A steering column, 40 mm in diameter, is seated at its foot in the steering gear. Higher up it passes a welded stay and must be held there. After welding, the stay can be up to 2 mm off the column's true line, and the holder must not pull the column over.

- Stay: 6 mm plate, square to the column, with a 44 mm hole for it.
- Beside that are two 9 mm holes for M8 bolts, 80 mm apart, their line 5 mm off the column's axis.
- On the other side of the axis the stay is welded to a rail, which is off the line with it. The rail leans over the stay: 12 mm above the plate it is 30.3 mm from the column's axis.
- A driver hauling on the wheel with 300 N puts 2.4 kN across the column here, or 300 N along it.
- The column must come out for service with ordinary keys.
- Its tube has a 2.5 mm wall and must not be dented.
- One per vehicle, 2,000 a year.

Two adjustments are wanted, one after the other: find the column's line, then grip. A slit collar bolted flat on the stay does both.

Its bolt holes are 11 mm. An M8 bolt can move 1.5 mm in them and 0.5 mm in the stay's 9 mm holes, together the 2 mm that the column may be off. Tightened at about 15 kN each with friction of 0.15, two bolts hold 4.5 kN sideways against 2.4. Each head needs a 16 mm washer under it: its own bearing face is about 12 mm across and would sink into an 11 mm hole.

Toward the rail, the ring's size decides whether the collar can shift the full 2 mm. A 58 mm ring reaches 29 mm from the axis and touches the rail after 1.3 mm, 0.7 mm short. The ring is therefore 56 mm, which gives 2.3 mm and leaves 7.9 mm of wall round the bore.

The bore is 40.2 mm, and a 4 mm slit lets an M6 screw pinch it round the tube. That spreads the grip round the thin wall.

The collar is 12 mm 5052 plate, so the pinch screw's 6.6 mm hole fits through its edge with 2.7 mm on each side. Outline, bore and slit come off the laser in one go, and only the cross hole is drilled.

The part in CadQuery (millimetres):

```python
"""Column collar. Slit, and pinched on the column; its wide bolt holes let it find the column's line first."""

import cadquery as cq

COLUMN_D = 40
COLLAR_T = 12
COLLAR_BOLTS = [(-40, 5), (40, 5)]
PINCH_Y = 32

# The ring clears the leaning rail by 0.3 mm when the stay is 2 mm off
ring = cq.Workplane("XY").circle((COLUMN_D + 16) / 2).extrude(COLLAR_T)
flange = cq.Workplane("XY").center(0, 5).rect(108, 28).extrude(COLLAR_T).edges("|Z").fillet(8)
lug = (
    cq.Workplane("XY")
    .center(0, (PINCH_Y + 8) / 2)
    .rect(28, PINCH_Y + 8)
    .extrude(COLLAR_T)
    .edges("|Z")
    .fillet(2)
)

bore = cq.Workplane("XY").circle((COLUMN_D + 0.2) / 2).extrude(COLLAR_T)
slit = cq.Workplane("XY").center(0, 25).rect(4, 50).extrude(COLLAR_T)
bolt_holes = cq.Workplane("XY").pushPoints(COLLAR_BOLTS).circle(11 / 2).extrude(COLLAR_T)
pinch_hole = (
    cq.Workplane("YZ", origin=(-14, PINCH_Y, COLLAR_T / 2))
    .circle(6.6 / 2)
    .extrude(28)
)

result = (
    ring.union(flange)
    .union(lug)
    .cut(bore)
    .cut(slit)
    .cut(bolt_holes)
    .cut(pinch_hole)
)
```
